We need 20,000 sliding contacts a year for the lower end of an outdoor fuse carrier. Each carries 100 A, and a fault current for an instant.

Datum is the top of a copper plate, square to the carrier's axis. The plate has four M4 holes on a 22 mm radius, on the diagonals, for screws with 8 mm heads. The carrier comes up through it. First come parts up to 28 mm across, which should pass without touching. Then comes a silvered brass ferrule of 32 mm, with a taper that starts at 28 mm. The ferrule is guided to 0.3 mm a side. Its full diameter reaches 73 mm above the datum when home.

The housing's bore is 82 mm wide up to 26 mm above the datum, then narrows to 44 mm at 42 mm. At a friction of 0.2, the contact may resist sliding with 65 N at most.

Eight fingers share the current and follow the ferrule wherever it sits in its guide. Blanked and formed from one sheet, they need no separate springs. Mill-hardened beryllium copper has the strength, and silver keeps the contact resistance low.

At about 35 N a finger, the drag is 8 × 35 × 0.2 = 56 N. On the way out, friction draws the leaning fingers inward and raises it to about 63 N. Each finger is 8 mm wide and 1.5 mm thick, and touches 30 mm above the plate. The root sees 35 × 29 / 3, or about 340 MPa.

The flat base has a 34 mm hole for the ferrule and four 4.5 mm screw holes. The fingers rise outside the screw heads and lean in by 34 degrees, which also follows the narrowing bore. Their tips flare outward by 35 degrees. They are formed 3.5 degrees further in than they sit, which leaves a free circle of about 28.7 mm. The taper can enter. The 28 mm parts pass untouched only within 0.35 mm of the axis. The ferrule's guide leaves them 2.3 mm a side, so off centre they brush the fingers, and lean and flare lead them through. Clearing them everywhere would take a free circle of 32.6 mm, which could not grip the ferrule, so that wish is not met. No guide that lets the 32 mm ferrule through can cure this, so the buyer must be asked to allow the brushing. It bends no finger further than the ferrule does: both reach at most 16.3 mm from the axis.

CAD program (build123d, mm):

```python
"""Lower contact."""

from math import cos, radians, sin
from build123d import *

M4_CLEAR = 4.5
SCREW_R = 22
SCREWS = [(SCREW_R * cos(radians(a)), SCREW_R * sin(radians(a))) for a in range(45, 360, 90)]
CONTACT_T, CONTACT_BEND_R, FINGERS, FINGER_W, FINGER_ROOT_R = 1.5, 3, 8, 8, 0.75
FINGER_REACH, FINGER_FLARE, FINGER_TIP = 30, 35, 5
LOWER_D = 32
LOWER_CONTACT = dict(grip=LOWER_D, lean=34, hole=34, screws=SCREWS)


def bent(start, heading, steps, thickness):
    """The section of a bent strip; its middle line runs through (straight, angle, inner radius) steps."""
    with BuildSketch() as strip:
        with BuildLine():
            at, way = Vector(start), Vector(heading)
            for straight, angle, radius in steps:
                if straight:
                    at = Line(at, at + way * straight) @ 1
                if angle:
                    arc = JernArc(at, way, radius + thickness / 2, angle)
                    at, way = arc @ 1, arc % 1
        trace(line_width=thickness)
    return strip.sketch


def finger_steps(grip, lean):
    """The radius at which a finger begins, and its way: down and inward, and out again from the knuckle to the flared tip."""
    mid_r, a = CONTACT_BEND_R + CONTACT_T / 2, radians(lean)
    slant = (FINGER_REACH - CONTACT_T / 2 - mid_r * (1 + 2 * sin(a))) / cos(a)
    root = (grip + CONTACT_T) / 2 + slant * sin(a) - mid_r * (2 * cos(a) - 1)
    return root, [(0, -90 - lean, CONTACT_BEND_R), (slant, lean + FINGER_FLARE, CONTACT_BEND_R), (FINGER_TIP, 0, 0)]


def star(root, tip):
    """A contact's outline in the flat, out to the radius tip, as (x, y, corner radius)."""
    base, w = root - 2 * FINGER_ROOT_R, FINGER_W / 2
    turns = [radians(360 * (k + 0.5) / FINGERS) for k in range(FINGERS)]
    return [(x * cos(a) - y * sin(a), x * sin(a) + y * cos(a), r)
            for a in turns for x, y, r in ((base, -w, FINGER_ROOT_R), (tip, -w, 0), (tip, w, 0), (base, w, FINGER_ROOT_R))]


def contact(grip, lean, hole, screws=()):
    """A tulip of spring fingers on a flat base, drawn upside down as it sits on the ferrule: z = 0 is the face that lies on the copper plate, and the fingers point to -z."""
    root, steps = finger_steps(grip, lean)
    corners = star(root, root)
    with BuildPart() as tulip:
        with BuildSketch() as base:
            Polygon(*[(x, y) for x, y, _ in corners], align=None)
            fillet(base.vertices().sort_by_distance((0, 0, 0))[:2 * FINGERS], FINGER_ROOT_R)
            for at, d in [((0, 0), hole), *[(at, M4_CLEAR) for at in screws]]:
                with Locations(at):
                    Circle(d / 2, mode=Mode.SUBTRACT)
        extrude(amount=-CONTACT_T)
        with BuildSketch(Plane.XZ):
            add(bent((root, -CONTACT_T / 2), (1, 0), steps, CONTACT_T))
        finger = extrude(amount=FINGER_W / 2, both=True, mode=Mode.PRIVATE)
        with PolarLocations(0, FINGERS, start_angle=180 / FINGERS):
            add(finger)
    return tulip.part


result = contact(**LOWER_CONTACT)
```
